Two long floor channels guide the wheels of a 4 t scissor lift, and their ends have to stay parallel and square to each other. At each end of the frame a cross member joins two upright plates, 890 mm apart between faces, 260 mm long and 99 mm high, centred 60 mm above the floor. These plates are held to the channels by M16 bolts on a pattern of 218 × 56 mm. An uneven pack makes one channel push lengthwise more than the other, and driven rollers on the table add up to 9.4 kN sideways. The yearly need is 12.

When one channel pushes ahead of its partner, the frame tries to become a parallelogram and bends its cross members in plan. I use a 200 × 80 × 10 mm hollow section in S355 with the 200 mm side level, because that is the direction that resists racking. The sideways 9.4 kN runs along the tube and hardly loads it.

At 200 mm wide the tube leaves 30 mm of plate free on each side. The bolt rows, 109 mm from the middle, therefore fall just outside its walls. At 80 mm high it leaves a ledge above and below for the weld. The weld must keep to these two ledges and stop at the tube's rounded corners: the plates' tapped M16 holes begin only 2 mm from those corners, and a fillet carried round them would run into the threads.

The tube is sawn square to 890 mm and has no holes. One length serves both ends of the frame. The 10 mm wall is ample; no load here settles it.

The part in OpenSCAD (millimetres):

```openscad
// Lift end tie. It is drawn standing along z from one sawn end; in the frame it lies down, with x level and y pointing up.

$fn = 96;

heavy_channel = [60, 120, 10];
arm_plate = 25;
half = 480;
end_tie = [200, 80, 10];

block_face = half - heavy_channel[2] - arm_plate;
length = 2 * block_face;

w = end_tie[0];
h = end_tie[1];
wall = end_tie[2];

module rounded_rectangle(w, h, r) {
    offset(r = r)
        square([w - 2 * r, h - 2 * r], center = true);
}

linear_extrude(height = length)
    difference() {
        rounded_rectangle(w, h, 2 * wall);
        rounded_rectangle(w - 2 * wall, h - 2 * wall, wall);
    }
```
